- Stops a spill on a spin coater's deck from running under its sloping control panel into the electrics.
- Datum: middle of the panel opening, x across, y up the slope.
- Cabinet: flat stainless face with an opening 314 × 94 mm, corner radius 5.
- Panel: flat, 340 × 120 mm, held 1 mm above the cabinet by steel spacers.
- Spacers: 6 mm outside, round M3 screws at x −165, 0 and 165, y ±55. They are loose until the panel is on.
- Screws: they run into nuts that are open to the inside of the cabinet, so their threads take sealant.
- Splashes of resist, PGMEA and isopropanol; 15 to 35 °C. The panel comes off for service.
- 100 a year.

The gap is fixed at 1 mm by the spacers, so the gasket only has to be soft and somewhat thicker. Closed-cell EPDM foam of 1.5 mm is squeezed by a third. It does not soak up liquid, and EPDM bears these solvents. Its adhesive side stays on the cabinet when the panel is lifted.

The frame follows the 314 × 94 mm opening and is 6 mm wide, which makes it 326 × 106 mm outside. The six screws lie at or beyond that edge, so each gets a round ear of 9.5 mm with a 6 mm hole. The ear seals the gap round the screw and holds the loose spacer in place during assembly. What creeps in under the screw's head is inside the ear, and only the sealant on the thread stops it. The ears end just inside the panel's edge.

A laser cuts the outline from sheet, so 100 a year need no cutting die.

The model, in OpenSCAD:

```openscad
// Panel gasket. Soft closed-cell EPDM, self-adhesive. It keeps a spill on the deck from the electrics; its ears ring the screws and hold their spacers.

$fn = 96;

WINDOW_W = 314;  // under the control panel
WINDOW_H = 94;
WINDOW_R = 5;
PANEL_SCREWS = [for (x = [-165, 0, 165], y = [-55, 55]) [x, y]];
PANEL_GAP = 1;
PANEL_GASKET_T = 1.5;  // squeezed 33%
PANEL_GASKET_W = 6;
GASKET_EAR_D = 9.5;
PANEL_SPACER = [3.2, 6, PANEL_GAP];  // bore, outside, thickness

module rounded_rectangle(w, h, r) {
    offset(r = r)
        square([w - 2 * r, h - 2 * r], center = true);
}

module at_screws() {
    for (p = PANEL_SCREWS)
        translate(p)
            children();
}

module gasket() {
    linear_extrude(height = PANEL_GASKET_T)
        difference() {
            union() {
                difference() {
                    square([WINDOW_W + 2 * PANEL_GASKET_W, WINDOW_H + 2 * PANEL_GASKET_W], center = true);
                    rounded_rectangle(WINDOW_W, WINDOW_H, WINDOW_R);
                }
                at_screws() circle(d = GASKET_EAR_D);
            }
            at_screws() circle(d = PANEL_SPACER[1]);
        }
}

gasket();
```
